Give a survey drone's forward video camera a streamlined home on the left side of the body, one on each of 100 aircraft a year. The camera is 14 x 14 mm and 10 deep, with two M2 threads 10 mm apart in its back; it looks level ahead with its front face 312 mm behind the nose tip, 45 mm left of the centre plane and 72 mm above the belly line, and must be replaceable from outside. The body's curved plastic wall lies about 35.5 mm from the centre plane at that height, the 1.3 mm camera lead enters it through a 7 mm hole at 329 mm, and air passes at up to 26 m/s.

The air load is tiny: 414 Pa on about 18 x 17 mm is 0.13 N. Shape decides the process. The piece has to match a doubly curved wall and hold a pocket, screw channels and a bent lead way, so I sinter it in PA12 and paint all but the bond face.

The camera slides from ahead into a pocket 14.4 mm square, with 1.3 mm walls at the outside, top and bottom. Its screws bear on a 2 mm web behind it, reached by a driver through 4.6 mm channels from the rear. Behind the camera the body tapers from 17 mm high to 6 over 44 mm and runs into the wall.

The lead way runs back from the pocket, then turns inward through a 6.7 mm spigot. The spigot enters the wall's hole and sets the fairing's place. Being round, it doesn't stop the fairing from turning about it, so a jig must hold the pocket level while the glue sets.

The model, in CadQuery:

```python
"""Camera fairing. Bonded on the left shell, where its spigot enters the lead's hole; the camera slides in from ahead."""

import math
import cadquery as cq

GLUE = 0.1  # bond line
SOCKET_PLAY = 0.3  # of the spigot in the wall's hole, on the diameter
PLATE = 2
POD = [
    (31, 19.5, 54.5, 17.5, 37, 0), (53, 14, 60, 22.5, 38, 0), (88, 9, 66, 27.5, 41, 0.01), (158, 3.5, 78, 33.5, 49, 0.04),
    (260, 0, 93.5, 37, 52, 0.06), (350, 4, 102, 37.5, 52, 0.06), (450, 16, 100, 33.5, 52, 0.06), (540, 26, 91.5, 27.5, 54, 0.04),
    (640, 35, 85, 23, 59.5, 0.01), (780, 45.5, 81, 17.5, 63, 0), (920, 53, 80, 13.5, 66.5, 0), (1040, 57.5, 81.5, 12, 69.5, 0),
    (1161, 60.5, 83.5, 11.5, 72, 0),
]
M2_CLEAR = 2.2
VIDEO_AT = (312, -45, 72)
VIDEO = (14, 14, 10)
VIDEO_SCREW = 5
FAIRING = [(312, 53.5, 8.5), (324, 53.5, 8.5), (345, 48.5, 7), (368, 36, 3)]  # x, reach from the centre line, half height
VIDEO_WAY_X, VIDEO_WAY_Y, VIDEO_WAY_D, VIDEO_HOLE = 329, -40, 4.6, 7  # the lead's way through the fairing, and its hole in the shell
SIDES = (1, -1)  # right, left


def cos(degrees):
    return math.cos(math.radians(degrees))


def steps(start, end, count):
    return [start + (end - start) * k / count for k in range(count + 1)]


def between(rows, x):
    """The other columns at x, on smooth curves through the rows."""

    def slope(k, i):
        pairs = [(a, b) for a, b in zip(rows, rows[1:]) if rows[k] in (a, b)]
        return sum((b[i] - a[i]) / (b[0] - a[0]) ** 2 for a, b in pairs) / sum(1 / (b[0] - a[0]) for a, b in pairs)

    k = min(max(sum(row[0] <= x for row in rows) - 1, 0), len(rows) - 2)
    a, b = rows[k], rows[k + 1]
    h = b[0] - a[0]
    t = (x - a[0]) / h
    return [(1 + 2 * t) * (1 - t) ** 2 * a[i] + t * (1 - t) ** 2 * h * slope(k, i) + t * t * (3 - 2 * t) * b[i] + t * t * (t - 1) * h * slope(k + 1, i) for i in range(1, len(a))]


def pod_row(x):
    """Bottom, top, half width, widest line and fullness at x."""
    return between(POD, x)


def pod_surface(x, angle):
    """The outside at x; the angle runs from the top (0) over the right side to the keel (180)."""
    low, high, half, mid, full = pod_row(x)
    s, c = cos(90 - angle), cos(angle)
    swell = 1 + 4 * full * s * s * c * c
    return cq.Vector(x, half * s * swell, mid + (high - low) / 2 * c * swell + ((high + low) / 2 - mid) * c * c)


def pod_normal(x, angle):
    along = pod_surface(x + 0.1, angle) - pod_surface(x - 0.1, angle)
    return along.cross(pod_surface(x, angle + 0.1) - pod_surface(x, angle - 0.1)).normalized()


def pod_point(x, angle, inset=0):
    n = pod_normal(x, angle)
    return pod_surface(x, angle) - cq.Vector(0, n.y, n.z) * (inset / (1 - n.x**2))


def pod_plane(x, z, side):
    """The plane that touches the pod's side at x and z; its z points outward."""
    above, below = 0, 180
    for _ in range(30):
        angle = (above + below) / 2
        above, below = (angle, below) if pod_surface(x, angle).z > z else (above, angle)
    return cq.Plane(pod_surface(x, side * angle), normal=pod_normal(x, side * angle))


def pod_ring(x, inset):
    """The pod's section at x, so far inside its surface."""
    points = [pod_point(x, angle, inset) for angle in range(0, 360, 10)]
    return cq.Wire.assembleEdges([cq.Edge.makeSpline(points, periodic=True, parameters=list(range(len(points) + 1)))])


def pod_rings(start, end, inset, count=4):
    return [pod_ring(x, inset) for x in steps(start, end, count)]


(x, _, z), inside = VIDEO_AT, 25
wall = pod_plane(VIDEO_WAY_X, z, -1).origin.y

sections = []
for station, reach, half in FAIRING:
    corners = [(station, -reach, z - half), (station, -inside, z - half), (station, -inside, z + half), (station, -reach, z + half)]
    outline = cq.Wire.makePolygon(corners, close=True)
    sections.append(outline.fillet2D(2.4, outline.Vertices()))
fairing = cq.Workplane(obj=cq.Solid.makeLoft(sections))
fairing = fairing.cut(cq.Workplane(obj=cq.Solid.makeLoft(pod_rings(x - 1, FAIRING[-1][0] + 1, -GLUE))))

spigot = cq.Workplane("XZ", origin=(VIDEO_WAY_X, wall + 2.5, z))
fairing = fairing.union(spigot.circle((VIDEO_HOLE - SOCKET_PLAY) / 2).extrude(5))
fairing = fairing.cut(spigot.circle(VIDEO_WAY_D / 2).extrude(wall + 2.5 - VIDEO_WAY_Y + VIDEO_WAY_D / 2 - 1))
fairing = fairing.cut(cq.Workplane("YZ", origin=(x, VIDEO_WAY_Y, z)).circle(VIDEO_WAY_D / 2 - 0.2).extrude(VIDEO_WAY_X - x))

camera = cq.Workplane("YZ", origin=VIDEO_AT)
screws = [(0, side * VIDEO_SCREW) for side in SIDES]
fairing = (
    fairing.cut(camera.rect(VIDEO[0] + 0.4, VIDEO[1] + 0.4).extrude(VIDEO[2]))
    .cut(camera.workplane(offset=VIDEO[2]).pushPoints(screws).circle(M2_CLEAR / 2).extrude(PLATE))
    .cut(camera.workplane(offset=VIDEO[2] + PLATE).pushPoints(screws).circle(2.3).extrude(50))  # channels for the screws and their driver
)

result = fairing
```
